- Ballast for a counterweight that runs inside a square steel mast: six like pieces in a stack, about 14.5 kg together.
- Stack height: 280 mm at most.
- Mast: 95.25 mm square inside, corner radius 3.2 mm. Guide rollers above and below the stack let it wander 1 mm from the centre.
- A roller chain hangs freely down the centre line. Its plates and pins fit in a circle of 23.3 mm.
- Two M8 tie rods hold the stack, 21 mm to either side of the centre.
- The chain's pull does not pass through the slabs. They carry only their own weight and the rods' clamping.
- 1,200 a year, at the lowest cost per kilogram.

Cheap and dense means plain mild steel, and square bar fills the mast best. I take 88.9 mm bar and leave its sides as rolled. It stands 3.2 mm from the walls, still 1.7 mm when the stack wanders and a slab has shifted 0.5 mm on its rods.

Each piece is 42 mm long, so six make 252 mm. Less its holes, a slab has 7,160 mm2 x 42 mm = 301 cm3, or 2.4 kg; six weigh 14.2 kg. One long block would need 9 mm holes 28 diameters deep, while these are under five.

The centre hole is 28 mm, which clears the chain by 2.35 mm all round while both are centred. The stack wanders 1 mm and a slab can shift another 0.5 mm on its rods, which still leaves 0.85 mm; a 25 mm hole would be 0.65 mm short. The tie rods pass through 9 mm holes, leaving 2.5 mm of steel between them and the chain's hole. The chain also passes through the two guides at the stack's ends and the flag under it, so I ask their designers for the same 28 mm hole. Saw, three drilled holes, zinc plating: nothing else is needed, because neither faces nor sides guide anything.

CAD program (FreeCAD, mm):

```python
"""Weight slab."""

import FreeCAD as App
import Part
from FreeCAD import Vector

CLEAR = {3: 3.4, 4: 4.5, 5: 5.5, 6: 6.6, 8: 9, 10: 11}
YOKE_BOLT_X = 21
CHAIN_WAY = 28  # the chain needs 23.3, and 1.5 on each side for the stack's wander and a slab's shift
SLAB_W = 88.9
SLAB_H = 42
SIDES = (1, -1)


def weight_block(width, height):
    """The chain hangs through the middle hole, and the tie rods pass through the two beside it."""
    block = Part.makeBox(width, width, height, Vector(-width / 2, -width / 2, 0))
    block = block.cut(Part.makeCylinder(CHAIN_WAY / 2, height))
    for s in SIDES:
        block = block.cut(Part.makeCylinder(CLEAR[8] / 2, height, Vector(s * YOKE_BOLT_X, 0, 0)))
    return block


def make_weight_slab():
    """2.4 kg; six make the ballast."""
    return weight_block(SLAB_W, SLAB_H)


result = make_weight_slab()
Part.show(result)
```
